Spray heads hang below a multirotor in two stages, each stage on four of these slender supports. A support spans 74 mm between two flat faces, and M3 studs or screws enter it from both ends by up to 10 mm. A sideways knock of 30 N on the spray head puts about 77 N across the worst support, with both ends held square. It must be possible to tighten each one in place, between neighbours 32 mm away. They hang in mist and rotor wash; 960 are needed a year.

With both ends held, 77 N bends the pillar most at its ends: 77 × 37 = 2.85 N m. A 5 mm bar with a 3 mm thread in it has 10.7 mm³ there, so the stress is about 270 MPa. That is too near the yield of 6061, so I use 7075. A thicker bar would need no such alloy, but would add weight at every support.

Bending is zero at mid-length, so the spanner flats go there: 4 mm across and 8 mm long. Both ends are tapped M3 to 11 mm, 1 mm deeper than the longest stud reaches, over a drilled depth of 13 mm.

The bar is bought bright at its final diameter. The shop saws it a little long, faces both ends square to 74 mm, mills the flats and taps the ends in a jig. Bare 7075 pits in spray mist, so the pillar is anodised after tapping, about 10 µm thick, and sealed. Half of that coat grows outward and takes 0.02 mm off the threads' pitch diameter, so they are tapped to 6G, which is that much wider than the usual 6H. Both ends are the same, so it cannot be fitted the wrong way up.

CAD program (build123d, mm):

```python
"""Pillar."""

from build123d import *

PILLAR_D, PILLAR_L = 5, 74  # four bear a knock of 10 g, or 30 N sideways at the spray head, which is no handle
PILLAR_THREAD, PILLAR_AF, PILLAR_FLAT_L = 11, 4, 8  # spanner flats halfway along, where a pillar is bent least
ON_BASE = (Align.CENTER, Align.CENTER, Align.MIN)

with BuildPart() as pillar:
    Cylinder(PILLAR_D / 2, PILLAR_L, align=ON_BASE)
    with Locations((0, 0, PILLAR_L / 2)), GridLocations(PILLAR_AF + PILLAR_D, 0, 2, 1):
        Box(PILLAR_D, PILLAR_D, PILLAR_FLAT_L, mode=Mode.SUBTRACT)
    with Locations(Plane.XY.offset(PILLAR_L), -Plane.XY):  # M3 at both ends, 6G to leave room for the anodising
        Hole(1.5, PILLAR_THREAD)
        Hole(1.25, PILLAR_THREAD + 2)

result = pillar.part
```
